Please take on the face half of a robot's helmet-like head. Behind a smoked visor sits a lamp board, so the face must come off for repairs.

Heights are from the floor. The head stands on a 20 mm square neck tube. It parts from the rear half in an upright plane 21 mm behind the tube's axis. Its styled outside has a half width of 46 mm at 1,394 high, 77 at 1,450 and 94 at 1,536, with a dome above to 1,640. The face reaches 75 mm ahead of the tube's axis. The lower edge is at 1,384 mm, hidden by a scarf.

The visor is 162 mm wide, from 1,441 to 1,551 mm high, and lies flush. A frame bonded behind the face carries visor and lamps; it has two 3.8 mm locating pips on the centre line, at 1,429 and 1,560 mm. Indoors, wiped daily. 200 a year.

The parting plane runs through the widest line of the head, so the face half narrows all the way forward and can be vacuum formed over a plain tool. ABS, 2.5 mm thick, is stiff enough for a closed dome of this size and takes paint.

The visor's opening is routed after forming. It follows the visor's outline with a 0.3 mm gap all round, which keeps the flush joint narrow. The shell has no ledge of its own: the frame behind provides the seat, so the tool stays plain. Forming still thins the sheet: about 710 cm² of shell is drawn from an outline of 380 cm², so an average wall of 2.5 mm takes 5 mm sheet. Measure the wall at the two dimples before drilling them, as the drill's point reaches 1.8 mm deep.

Two blind dimples, 4 mm across and 0.6 mm deep before the drill's point, are drilled from inside just below and above the opening. The frame's pips drop into them, which centres the frame behind the opening while the adhesive sets, and nothing shows outside.

The rear edge stops 0.1 mm short of the parting plane, so that the two halves can close without forcing each other apart.

The part in CadQuery (millimetres):

```python
"""Head front. It faces -y; z counts from the floor, and the neck tube's axis stands at x = 0, y = 101."""

import math
import cadquery as cq

GLUE = 0.1
DIMPLE = (4, 0.6)
HEIGHT, HEAD_WALL, HEAD_SPLIT, HEAD_FOOT = 1640, 2.5, 122, 1384
HEAD = [(1370, 45, 70, 162, 2), (1394, 46, 68, 164, 2), (1408, 52, 58, 170, 2), (1425, 64, 46, 183, 2.1), (1450, 77, 36, 202, 2.2), (1478, 87, 29, 217, 2.3), (1506, 92, 26, 226, 2.3),
        (1536, 94, 26, 228, 2.3)]
VISOR = [(0, 1547), (35, 1549), (63, 1551), (77, 1543), (81, 1524), (74, 1495), (54, 1466), (28, 1447), (0, 1441)]  # half its outline, x and z
VISOR_GAP = 0.3
FACE_PIPS = (1429, 1560)


def blend(rows, marks, s):
    """The row at s, on curves that pass through the given rows at their marks and never overshoot them."""
    steps = [b - a for a, b in zip(marks, marks[1:])]
    rates = [[(v - u) / h for u, v in zip(a, b)] for a, b, h in zip(rows, rows[1:], steps)]
    slopes = [rates[0], *([2 * p * q / (p + q) if p * q > 0 else 0 for p, q in zip(a, b)] for a, b in zip(rates, rates[1:])), rates[-1]]
    k = min(max(sum(mark <= s for mark in marks) - 1, 0), len(steps) - 1)
    t, h = (s - marks[k]) / steps[k], steps[k]
    return [(1 + 2 * t) * (1 - t) ** 2 * a + t * (1 - t) ** 2 * h * p + t * t * (3 - 2 * t) * b + t * t * (t - 1) * h * q
            for a, b, p, q in zip(rows[k], rows[k + 1], slopes[k], slopes[k + 1])]


def even(rows, count, sizes=4):
    """count rows at even steps; the first few numbers of a row measure the step."""
    marks = [0]
    for a, b in zip(rows, rows[1:]):
        marks.append(marks[-1] + math.dist(a[:sizes], b[:sizes]))
    return [blend(rows, marks, marks[-1] * k / (count - 1)) for k in range(count)]


def oval(turn, full):
    """A point of the unit oval of that fullness."""
    c, s = math.cos(turn), math.sin(turn)
    r = (abs(c) ** full + abs(s) ** full) ** (-1 / full)
    return r * c, r * s


def level_ring(z, half, front, rear, full_front, full_rear, mid, count=32):
    """A level section."""
    turns = [math.pi / 4 + 2 * math.pi * k / count for k in range(count)]
    spots = [oval(t, full_rear if math.sin(t) > 0 else full_front) for t in turns]
    return [cq.Vector(half * c, mid + s * (rear - mid if s > 0 else mid - front), z) for c, s in spots]


def middle(ring):
    return sum(ring, cq.Vector()) * (1 / len(ring))


def sunk(rings, depth):
    """The rings moved in by depth, square to their surface; the first and the last stay flat."""
    count, last = len(rings[0]), len(rings) - 1

    def normal(i, k):
        a, b = (k - 1) % count, (k + 1) % count
        return (rings[i][b] - rings[i][a]).cross(rings[min(i + 1, last)][k] - rings[max(i - 1, 0)][k]).normalized()

    way = depth * math.copysign(1, normal(last // 2, count // 2).dot(middle(rings[last // 2]) - rings[last // 2][count // 2]))
    out = [[p + normal(i, k) * way for k, p in enumerate(ring)] for i, ring in enumerate(rings)]
    for i in (0, last):
        centre, level = middle(rings[i]), middle(out[i])
        flat = (rings[i][0] - centre).cross(rings[i][count // 4] - centre).normalized()
        out[i] = [p - flat * (p - level).dot(flat) for p in out[i]]
    return out


def hull(rings, depth=0):
    """A smooth solid through the rings, or the one that lies depth inside it."""
    wires = []
    for ring in sunk(rings, depth) if depth else rings:
        step, twice = len(ring) // 4, ring * 2
        way = [(twice[k + 1] - twice[k - 1]) * (2 / 3) - (twice[k + 2] - twice[k - 2]) * (1 / 12) for k in range(0, len(ring) + 1, step)]
        wires.append(cq.Wire.assembleEdges([
            cq.Edge.makeSpline(twice[q * step:(q + 1) * step + 1], tangents=way[q:q + 2], parameters=list(range(step + 1)), scale=False)
            for q in range(4)
        ]))
    return cq.Solid.makeLoft(wires)


def head_body(depth=0):
    brow, half, front, rear, full = HEAD[-1]
    dome = [(brow + (HEIGHT - brow) * s, half * c, HEAD_SPLIT + (front - HEAD_SPLIT) * c, HEAD_SPLIT + (rear - HEAD_SPLIT) * c, 2 + (full - 2) * c * c)
            for c, s in ((math.cos(math.radians(a)), math.sin(math.radians(a))) for a in (*range(10, 90, 10), 85, 88.5))]
    return hull([level_ring(*row, 2, HEAD_SPLIT, count=24) for row in even(HEAD + dome, 44)], depth)


def dimple(y, z):
    """What the drill takes out of the front wall, whose inner face lies at y."""
    r, deep = DIMPLE[0] / 2, DIMPLE[1]
    return (
        cq.Workplane("XY", origin=(0, y, z))
        .polyline([(0, 1.5), (r, 1.5), (r, -deep), (0, -deep - 0.6 * r)])
        .close()
        .revolve(360, (0, 0), (0, 1))
    )


def whole_edge(half, grow):
    """Points of a smooth closed edge from the points of one half, top down; grown outward by grow."""
    edge = cq.Edge.makeSpline([cq.Vector(x, y) for x, y in half + [(-x, y) for x, y in half[-2:0:-1]]], periodic=True)
    points = []
    for k in range(48):
        p, way = edge.positionAt(k / 48), edge.tangentAt(k / 48)
        points.append((p.x - way.y * grow, p.y + way.x * grow))
    return points


def visor_prism(grow):
    return cq.Workplane("XZ").spline(whole_edge(VISOR, grow), periodic=True, makeWire=True).extrude(15 - HEAD_SPLIT)


inside = head_body(HEAD_WALL)

head = (
    cq.Workplane(obj=head_body())
    .intersect(
        cq.Workplane("XY", origin=(0, 0, HEAD_FOOT))
        .box(240, HEAD_SPLIT - GLUE, HEIGHT + 5 - HEAD_FOOT, centered=(True, False, False))
    )
    .cut(cq.Workplane(obj=inside))
    .cut(visor_prism(VISOR_GAP))
)

# Over and under the visor's opening.
for z in FACE_PIPS:
    ray = cq.Edge.makeLine(cq.Vector(0, HEAD_SPLIT, z), cq.Vector(0, 0, z))
    wall = min(v.Center().y for v in ray.intersect(inside).Vertices())
    head = head.cut(dimple(wall, z))

result = head
```
